In a turbomolecular vacuum pump, the fixed blade rows are clamped as a stack between base and casing. We need the ring that carries this stack. Heights are from its seat on the base, a face from 202 to 209.9 mm diameter with 0.5 mm broken edges and a shoulder 2.1 mm lower outside it.

The first blade rim, 202 to 209.8 mm across, must lie at 87 mm. The next ring's skirt, 210 mm inside and 217.6 mm outside, hangs 2 mm below that and needs centring. The casing's bore is 218 mm. Rotor blades 200 mm across spin inside at 81 to 85.5 mm, above a fixed sleeve 171.6 mm across that ends at 78 mm.

The clamping force is 60 kN. Gas trapped between stack and casing must escape below the blades. The ring works in high vacuum, warmed by a 120 °C bake at the inlet. We build 400 a year.

The ring has to pass 60 kN straight down and keep the blade stack central. It is turned from 6061-T6, with a 202 mm bore that leaves 1 mm round the blade tips and a 217.6 mm outside that slips into the casing with 0.2 mm a side.

A 2 mm skirt at the foot drops over the base's seat with 0.05 mm radial play. The base's shoulder is 2.1 mm down, so the skirt never bottoms and the force stays on the inner ledge. The top repeats this step for the next ring. Its smallest contact, inside the seat's broken edges, is about 1,910 mm², so it sees 60,000 / 1,910 = 31 MPa, far below the alloy's yield.

Two opposite 3 mm holes at 43.5 mm height vent the gap behind the ring. They open beside the fixed sleeve, well below the blades, so trapped gas doesn't leak slowly toward the inlet.

The model, in build123d:

```python
"""Foot spacer."""

from math import cos, radians, sin
from build123d import *

EDGE = 0.3
PLAY = 0.05
BASE_H = 80
INLET_Z = 330
BORE_R = 109
INLET_R = 101
FLANGE_T = 16
FLANGE_Z = INLET_Z - FLANGE_T
SHOULDER_Z = FLANGE_Z + 3
SPIGOT_Z = BASE_H + 14
BLADES = {"lower": (75, 4.5, 36, 25, 20, 1.2), "middle": (68, 7, 32, 45, 30, 1.5), "upper": (42, 12, 20, 60, 30, 1.5)}
STAGES = 4 * ["lower"] + 2 * ["middle"] + 2 * ["upper"]
RIM_R = 105
BLADE_GAP = 1.5
NEST = 2
SPACER_R = BORE_R - 0.2
PITCH = {kind: 2 * (blade[1] + BLADE_GAP) for kind, blade in BLADES.items()}
STEP, VENT_D = NEST + 0.1, 3
STACK_Z = SHOULDER_Z - sum(PITCH[kind] for kind in STAGES)


def polar(r, angle, z=0):
    return r * cos(radians(angle)), r * sin(radians(angle)), z


def turned(*corners, foot=0, edge=EDGE):
    """Revolves a half section, given anticlockwise as (radius, height) or (radius, height, fillet); outside corners are chamfered."""
    points = [Vector(c[0], c[1] - foot) for c in corners]
    with BuildPart() as body:
        with BuildSketch(Plane.XZ) as section:
            Polygon(*points, align=None)
            for corner, before, point, after in zip(corners, points[-1:] + points, points, points[1:] + points):
                vertex = section.vertices().sort_by_distance(point)[0]
                come, go = (point - before).normalized(), (after - point).normalized()
                if len(corner) == 3:
                    fillet(vertex, corner[2])
                elif edge and point.X > 0 and come.cross(go).Z > 0.999:
                    chamfer(vertex, edge)
        revolve(axis=Axis.Z)
    return body.part


def radial(r, angle, z):
    """A place whose axis points away from the pump's."""
    return Plane(polar(r, angle, z), (0, 0, 1), polar(1, angle)).location


VENTS = [radial(SPACER_R, angle, (STACK_Z - SPIGOT_Z) / 2) for angle in (0, 180)]


def spacer(rim, pitch):
    """Its skirt fits round the base's seat, and its ledge, at height rim, stands on that seat; the top repeats the seat for the next ring."""
    step = pitch - STEP
    return turned((RIM_R, -NEST), (SPACER_R, -NEST), (SPACER_R, step), (RIM_R - PLAY, step), (RIM_R - PLAY, pitch), (INLET_R, pitch),
                  (INLET_R, rim), (RIM_R, rim))


with BuildPart() as foot:
    add(spacer(0, STACK_Z - SPIGOT_Z))
    with Locations(VENTS):  # the gap between stack and casing is pumped out below the blades
        Hole(VENT_D / 2, 10)

result = foot.part
```
